Under each arm tip of a washing drone hangs a propeller motor, and this piece holds its stator and shaft bearings; 240 a year. The datum is the centre of its top face, x outward. Four M3 screws come down at (±11, ±19.5) through 5 mm metal sleeves. The motor controller lies on top over a heat pad, held by M2 screws at x −24 and 20. Three phase leads pass down at x 27.5, y 0 and ±4.5. The tip housing covers y ±16.5, and its 8 mm bosses stand on the piece round the sleeves. Below, the stator has a 22 mm bore and lies 13 to 22 mm down. The shaft runs in two 8 x 16 x 5 bearings. The turning bell is 67 mm across, with its rim 10 mm and its floor 27 mm down. Lift is up to 50 N and torque 1.5 N m, in spray.

Bearing seats and controller heat both call for metal. The piece is turned from 6061 aluminium, then milled for holes and vents. The lower seat and the stator tube are cut in one clamping, so they share one axis. The upper seat opens the other way, so the piece is turned round and clocked true on the tube, within 0.01 mm, before that seat is bored.

- Each bearing is pressed in from its own end, into a 15.99 mm seat. Lift pushes the lower one up against a shoulder, so the press fit doesn't carry it.
- The stator is bonded on a 21.9 mm tube. 1.5 N m makes only about 0.2 MPa of shear there.
- The plate is 5.5 mm thick. After 0.8 mm recesses that centre the sleeves, 4.7 mm of M3 thread remains.
- A rim 67 mm across reaches 9 mm down and leaves a 1 mm gap to the bell, which keeps out most spray from the side.
- Curved vents at 28.5 mm radius lie outside the housing's footprint, so they stay open. They also let spray in from above, so the stator's windings must be varnished and the bearings rubber-sealed.

The model, in build123d:

```python
"""Motor base. The origin lies 24 mm above the centre of its top face; z points up."""

from functools import cache
from build123d import *

ESC_SCREWS_X = (-24, 20)
MOTOR_SCREW = (11, 19.5)
MOTOR_SLEEVE, SLEEVE_PILOT = (5, 3.2, 30), 0.8      # metal sleeves take the screws' clamp, and pilot in the motor's base
MOTOR_D, BASE_TOP, BASE_PLATE, BASE_SKIRT = 67, -24, 5.5, -33
STATOR_BORE = 22
STATOR_Z = (-46, -37)
BEARING, BEARINGS_Z = (8, 16, 5), (-50, -33.5)      # 688
BASE_POCKET, VENT_R, VENT_W, VENTS = (13, 31.5), 28.5, 3.4, ((40, 52), (72, 108), (128, 140))
PHASE_HOLES, PHASE_HOLE_D = ((27.5, -4.5), (27.5, 0), (27.5, 4.5)), 3
ADD = Mode.ADD
CUT = Mode.SUBTRACT
SIDES = (1, -1)


def both(*points):
    """The points and their mirror images in x."""
    return [(s * p[0], *p[1:]) for p in points for s in SIDES]


def four(x, y):
    return both((x, -y), (x, y))


def pegs(d, z0, z1, at=((0, 0),), mode=ADD):
    add([Solid.make_cylinder(d / 2, z1 - z0, Plane((p[0], p[1], z0))) for p in at], mode=mode)


def holes(d, z0, z1, at=((0, 0),)):
    pegs(d, z0, z1, at, CUT)


def prism(sketch, z0, z1, plane=Plane.XY, mode=ADD):
    add([Solid.extrude(f, plane.z_dir * (z1 - z0)) for f in (plane.offset(z0) * sketch).faces()], mode=mode)


def turned(outer, inner=None, axis=Axis.Z, mode=ADD):
    """A revolve of (diameter, position) points: the outside, and the bore if there is one."""
    back = inner[::-1] if inner else [(0, outer[-1][1]), (0, outer[0][1])]
    points = [(h, d / 2, 0) if axis == Axis.X else (d / 2, 0, h) for d, h in dict.fromkeys([*outer, *back])]
    add(Solid.revolve(Face(Wire.make_polygon(points)), 360, axis), mode=mode)


def bore(d, a, b, c=0.5):
    return [(d + 2 * c, a), (d, a + c), (d, b - c), (d + 2 * c, b)] if c else [(d, a), (d, b)]


def arc_slot(r, a0, a1, width):
    with BuildSketch() as s:
        SlotArc(Edge.make_circle(r, start_angle=a0, end_angle=a1), width)
    return s.sketch


MOTOR_SCREWS = four(*MOTOR_SCREW)
BASE_UNDER, BEARING_TOP = BASE_TOP - BASE_PLATE, BEARINGS_Z[1] + BEARING[2]
BASE_OUTER = [(STATOR_BORE - 1.1, BEARINGS_Z[0]), (STATOR_BORE - 0.1, BEARINGS_Z[0] + 0.5), (STATOR_BORE - 0.1, STATOR_Z[1]), (2 * BASE_POCKET[0], STATOR_Z[1]), (2 * BASE_POCKET[0], BASE_SKIRT),
              (MOTOR_D - 0.6, BASE_SKIRT), (MOTOR_D, BASE_SKIRT + 0.3), (MOTOR_D, BASE_TOP - 1.5), (MOTOR_D - 3, BASE_TOP)]
SEAT_D = BEARING[1] - 0.01
BASE_INNER = [(SEAT_D + 0.8, BEARINGS_Z[0]), (SEAT_D, BEARINGS_Z[0] + 0.4), (SEAT_D, BEARINGS_Z[0] + BEARING[2]), (14, BEARINGS_Z[0] + BEARING[2]),
              (14, BEARINGS_Z[1]), (SEAT_D, BEARINGS_Z[1]), (SEAT_D, BEARING_TOP), (SEAT_D + 0.6, BEARING_TOP + 0.6), (SEAT_D + 0.6, BASE_TOP)]
ESC_SCREWS = [(x, 0) for x in ESC_SCREWS_X]


@cache
def make_motor_base():
    with BuildPart() as p:
        turned(BASE_OUTER, BASE_INNER)
        turned(bore(2 * BASE_POCKET[1], BASE_SKIRT, BASE_UNDER, 0), bore(2 * BASE_POCKET[0], BASE_SKIRT, BASE_UNDER, 0), mode=CUT)
        for a0, a1 in VENTS:
            for turn in (0, 180):
                prism(arc_slot(VENT_R, a0 + turn, a1 + turn, VENT_W), BASE_UNDER, BASE_TOP, mode=CUT)
        holes(3, BASE_UNDER, BASE_TOP, MOTOR_SCREWS)
        holes(MOTOR_SLEEVE[0] + 0.1, BASE_TOP - SLEEVE_PILOT, BASE_TOP, MOTOR_SCREWS)
        holes(2, BASE_UNDER, BASE_TOP, ESC_SCREWS)
        holes(PHASE_HOLE_D, BASE_UNDER, BASE_TOP, PHASE_HOLES)
    return p.part


result = make_motor_base()
```
